Two girders of a 30 t cart are tied together by upright plates that also hold up the deck. Design the one used in the middle bays. Datum: the cart's centre line, at the frame's lower edge.
- The girders' inner faces are 1550 mm apart. The deck's underside is at 460.
- A flange of S355, 100 wide and 15 thick, is welded beneath, from 0 to 15. It reaches 88 to one side of the plate's middle and 12 to the other.
- Four steel pipes, 42.4 mm outside, pass through at ±665 and ±720, centres 400 up. They are pushed in lengthwise after the frame is joined, and must rest on the plate.
- Worst load: two feet, 147 kN together, at mid-span or close to one girder.
- Cooling air, loose cables and a fitter's arm must get through.
- 120 a year, painted inside a warm frame.

I need a deep web with openings, so this is 12 mm S355 plate, laser-cut to 1550 × 445 mm. It starts 15 mm up, on its flange.

At mid-span the moment is 147 kN × 1.55 m / 4 = 57 kN·m. Between deck and flange, about 0.46 m apart, that is 124 kN, or 83 MPa on average in the flange even with no help from the web. The flange's middle lies 38 mm to one side of the plate, so this pull also bends it sideways: 124 kN × 38 mm = 4.7 kN·m, which on 25,000 mm³ adds 188 MPa. The 271 MPa at its near edge is still under the 355 MPa yield of S355.

Four 160 mm holes, 330 apart and 190 up, let through air, cables and an arm. Left sharp from the laser, their edges could cut the arm or chafe a cable, so both edges of each hole are rounded to 1 mm while the plate still lies loose on the bench. Beside a hole 285 mm of web is left, so the full 147 kN makes 43 MPa of shear.

The pipe holes are 43.6 mm, for 0.6 mm of play a side over a long push. Their centres lie 0.6 above the pipes' own, so each pipe rests on the bottom of its hole at the right height.

CAD program (FreeCAD, mm):

```python
"""Cross beam, drawn lying flat: x runs across the cart from its centre line, y is the height above the frame's lower edge."""

import FreeCAD as App
import Part
from FreeCAD import Vector

GAUGE = 1710
FRAME_H = 460
GIRDER_W = 220
TREAD_W = 90
FLANGE_PLAY = 5
FLANGE_W = 20
WHEEL_W = TREAD_W + FLANGE_W
GIRDER_X = GAUGE / 2 - FLANGE_PLAY - FLANGE_W + WHEEL_W / 2
SPAN = 2 * GIRDER_X - GIRDER_W
FIT_UP = 0.6
WAY_UP = 400
BEAM_T = 12
BEAM_FLANGE_T = 15
BEAM_HOLE_D, BEAM_HOLE_PITCH, BEAM_HOLE_UP = 160, 330, 190  # hand holes, which also bring the motor its air
EDGE_R = 1  # rounds the hand holes' edges, for arms and cables
CONDUIT_D = 42.4
SIGNAL_WAY_X = 720
COVER_X = 565
HARNESS_X = 100
POWER_WAY_X = COVER_X + HARNESS_X
WAYS_X = (-SIGNAL_WAY_X, -POWER_WAY_X, POWER_WAY_X, SIGNAL_WAY_X)

beam = Part.makeBox(SPAN, FRAME_H - BEAM_FLANGE_T, BEAM_T, Vector(-SPAN / 2, BEAM_FLANGE_T, 0))
ways = [Part.makeCylinder(CONDUIT_D / 2 + FIT_UP, BEAM_T, Vector(x, WAY_UP + FIT_UP, 0)) for x in WAYS_X]
hand_holes = [
    Part.makeCylinder(BEAM_HOLE_D / 2, BEAM_T, Vector((i - 1.5) * BEAM_HOLE_PITCH, BEAM_HOLE_UP, 0))
    for i in range(4)
]
beam = beam.cut(ways + hand_holes)
hole_edges = [
    edge for edge in beam.Edges
    if isinstance(edge.Curve, Part.Circle) and abs(2 * edge.Curve.Radius - BEAM_HOLE_D) < 0.2
]
beam = beam.makeFillet(EDGE_R, hole_edges)

result = beam
Part.show(result)
```
